At the free end of a horizontal aluminium arm, something must stop a 42 kg slide that creeps past its stroke, and keep its guide blocks from running off the two rails.

One part sits behind each rail's end, on the same milled bed. The rail is 20 mm wide and lies against a shoulder along one side. The arm's wall there is 12 mm thick, with two M6 threads 18 mm apart along the rail. Measured from the bed, the slide's 20 mm rubber buffer comes in 40 mm up, on the upper rail only. Guide blocks reach 30 mm up.

The drive can push with 760 N at the buffer. A full-speed crash is handled elsewhere. 800 pieces a year.

The buffer pushes high, so tipping decides the shape. 760 N at 40 mm is 30 N m. A block 35 mm long, with its screws 18 mm apart, turns that into about 1.0 kN on the farther M6, well below its preload.

The block is 20 mm wide, like the rail, so it lies against the same shoulder and lines up by itself. It stands 48 mm high, which meets all but the top 2 mm of the buffer and more than covers a guide block.

I saw it from bright S235 flat, drill two through holes and blacken it. M6 × 60 screws pass the 48 mm and use the full 12 mm of the arm's wall. The lower rail gets the same piece.

The model, in build123d:

```python
"""Rail stop."""

from build123d import *

def grid(us, vs):
    return [(u, v) for u in us for v in vs]


def pair(half, middle=0):
    return (middle - half, middle + half)


CLEARANCE = {3: 3.4, 4: 4.5, 5: 5.5, 6: 6.6, 8: 9, 10: 11, 12: 13.5, 16: 18}
COUNTERBORE = {5: 9.5, 6: 11, 8: 16, 10: 20}
RAIL_W = 20
RAIL_STOP = (35, RAIL_W, 48)
RAIL_STOP_SCREWS = pair(9)
CUT = Mode.SUBTRACT
WAY = {"X": Vector(1, 0, 0), "Y": Vector(0, 1, 0), "Z": Vector(0, 0, 1)}
ACROSS = {"X": Plane.YZ, "Y": Plane.XZ, "Z": Plane.XY}
BELOW = (Align.CENTER, Align.CENTER, Align.MAX)


def on(side, level, spots):
    """Seats on the face that looks toward side ("+X" ... "-Z"); each one's z points out of the work."""
    way = WAY[side[1]]
    return [Location(Plane(ACROSS[side[1]].from_local_coords(spot) + way * level, ACROSS[side[1]].x_dir, way * int(side[0] + "1"))) for spot in spots]


def block(xs, ys, zs, mode=Mode.ADD):
    with Locations((min(xs), min(ys), min(zs))):
        Box(abs(xs[1] - xs[0]), abs(ys[1] - ys[0]), abs(zs[1] - zs[0]), align=Align.MIN, mode=mode)


def holes(seats, across, depth):
    with Locations(*seats):
        Cylinder(across / 2, depth, align=BELOW, mode=CUT)


def clear(seats, size, depth, sunk=0):
    """Clearance holes, counterbored if sunk."""
    holes(seats, CLEARANCE[size], depth)
    if sunk:
        holes(seats, COUNTERBORE[size], sunk)


length, width, high = RAIL_STOP
with BuildPart() as stop:
    block(pair(length / 2), pair(width / 2), (0, high))
    clear(on("+Z", high, grid(RAIL_STOP_SCREWS, [0])), 6, high)

result = stop.part
```
